This closes the left half of a control box above a robot's steering gear, and carries switches that face the operator at the rear.

Sizes are from the steering axis, on the middle plane, and from the top of the ballast below:
- A lid's upper face lies 189 mm up, with M6 threads 88 mm to the left, at 80 mm behind and 20 and 120 mm ahead of the axis.
- A fixed middle plate reaches 78 mm to the left; its rear face is 112 mm behind the axis.
- Two devices for 22.5 mm holes face rearward, 104 mm to the left, 88 and 143 mm up. Provide one spare place, plugged.
- Cables inside swing out to 140 mm.
- The box ends 144 mm ahead of the axis.
- It must lift off without disturbing the ballast. Rain; 120 a year.

One bent sheet can be side wall, rear wall and top at once. It is 2 mm DC01, laser-cut, bent with 2 mm inside radii and powder-coated, which needs no tool of its own at this volume.

The side wall stands 165 mm from the middle plane, and its inner face is 23 mm clear of the cables. A 45° bevel joins it to the rear wall and takes the spare 22.5 mm hole, so the corner is blunt where people walk past. The rear wall lies flush with the middle plate and stops 1 mm short of it. The top is a flange that lies on the lid and takes the three screws from above through 7 mm holes. The lower edge hangs 2 mm above the ballast, so the cover neither rattles on it nor has to be freed from it.

The top reaches the outer faces of the rear wall and the bevel, so rain runs off outside them. If it stopped 0.7 mm inside the rear wall and 4.8 mm inside the bevel, water would fall into the box beside the switches. The top is bent first, and the rear wall and the bevel then swing in 1 mm below it. That gap, with the 4 mm notch at the corner, would still let water creep in, so both are filled from inside with polyurethane sealant after coating.

CAD program (FreeCAD, mm):

```python
"""Left cover, drawn on the outer face of its side wall: x runs forward from the steering axis, y up from the cover's lower edge, 2 above the ballast, and z into the box.

TAIL_TOP (the ballast's top), CONTROL_TOP and SWITCH_Z are heights above the floor."""

import math
from math import cos, radians, sin, tan
import FreeCAD as App
import Part
from FreeCAD import Vector

TAIL_Y = -112
TAIL_TOP = 742
SKIN_T = 2
CONTROL_TOP = 925
LID_T, COVER_X, COVER_Y = 6, (72, 130, 165), (TAIL_Y, 144)
COVER_SCREWS = [(88, -80), (88, 20), (88, 120)]
SWITCH_X, SWITCH_Z, SWITCH_HOLE = 104, (830, 885), 22.5


def plate(points, direction):
    """The solid swept from the polygon through points."""
    return Part.Face(Part.makePolygon(points + points[:1])).extrude(direction)


def around(centre, r, angle):
    """The point of an upright bend, angle on from the side wall."""
    return centre + Vector(-sin(radians(angle)), 0, -cos(radians(angle))) * r


def arc(centre, r, start, stop):
    return Part.Arc(*[around(centre, r, a) for a in (start, (start + stop) / 2, stop)]).toShape()


def holes(points, d, depth, normal):
    """Holes through what lies within depth of a plane."""
    return [Part.makeCylinder(d / 2, 2 * depth, p - normal * depth, normal) for p in points]


COVER_HIGH = CONTROL_TOP + LID_T - TAIL_TOP - 2

t, radius, high = SKIN_T, 2, COVER_HIGH
outer = radius + t
bevel = COVER_X[2] - COVER_X[1]
back = outer * tan(radians(22.5))
rear, front, top = COVER_Y[0] + bevel + back, COVER_Y[1], high - radius
wide, deep = COVER_X[2] - 79, COVER_X[2] - COVER_X[0]

side = plate([Vector(x, y, 0) for x, y in [
    (front, 0), (front, top), (rear + 4, top), (rear + 4, top - 3), (rear, top - 3), (rear, 0)]], Vector(0, 0, t))

wall = high - 1  # the bevel and the rear wall end 1 below the top; sealant fills the gap and the corner's notch
first = Vector(rear, 0, outer)
second = Vector(COVER_Y[0] + outer, 0, bevel + back)
end_out, end_in = Vector(COVER_Y[0], 0, wide), Vector(COVER_Y[0] + t, 0, wide)
section = Part.Wire([
    arc(first, outer, 0, 45),
    Part.makeLine(around(first, outer, 45), around(second, outer, 45)),
    arc(second, outer, 45, 90),
    Part.makeLine(around(second, outer, 90), end_out),
    Part.makeLine(end_out, end_in),
    Part.makeLine(end_in, around(second, radius, 90)),
    arc(second, radius, 90, 45),
    Part.makeLine(around(second, radius, 45), around(first, radius, 45)),
    arc(first, radius, 45, 0),
    Part.makeLine(around(first, radius, 0), around(first, outer, 0)),
])
corner = Part.Face(section).extrude(Vector(0, wall, 0))

past = rear - back  # where the outer faces of the side wall and the bevel meet
edge = Part.Face(Part.makePolygon([Vector(x, top, z) for x, z in [
    (rear + 4, 0), (rear + 4, t), (front, t), (front, 0), (rear + 4, 0)]]))
bend = edge.revolve(Vector(0, top, outer), Vector(1, 0, 0), 90)
lid = plate([Vector(x, high, z) for x, z in [
    (front, outer), (past - outer, outer), (COVER_Y[0], bevel), (COVER_Y[0], deep), (front, deep)]],
    Vector(0, t, 0))  # out to the outer faces, to shed rain

sheet = side.multiFuse([corner, bend, lid]).removeSplitter()

cuts = holes([Vector(past - bevel / 2, SWITCH_Z[1] - TAIL_TOP - 2, bevel / 2)],
             SWITCH_HOLE, 2 * t, Vector(1, 0, 1).normalize())
cuts += holes([Vector(y, high, COVER_X[2] - x) for x, y in COVER_SCREWS], 7, 6, Vector(0, 1, 0))
cuts += holes([Vector(COVER_Y[0], z - TAIL_TOP - 2, COVER_X[2] - SWITCH_X) for z in SWITCH_Z],
              SWITCH_HOLE, 6, Vector(1, 0, 0))
for hole in cuts:
    sheet = sheet.cut(hole)

result = sheet
Part.show(result)
```
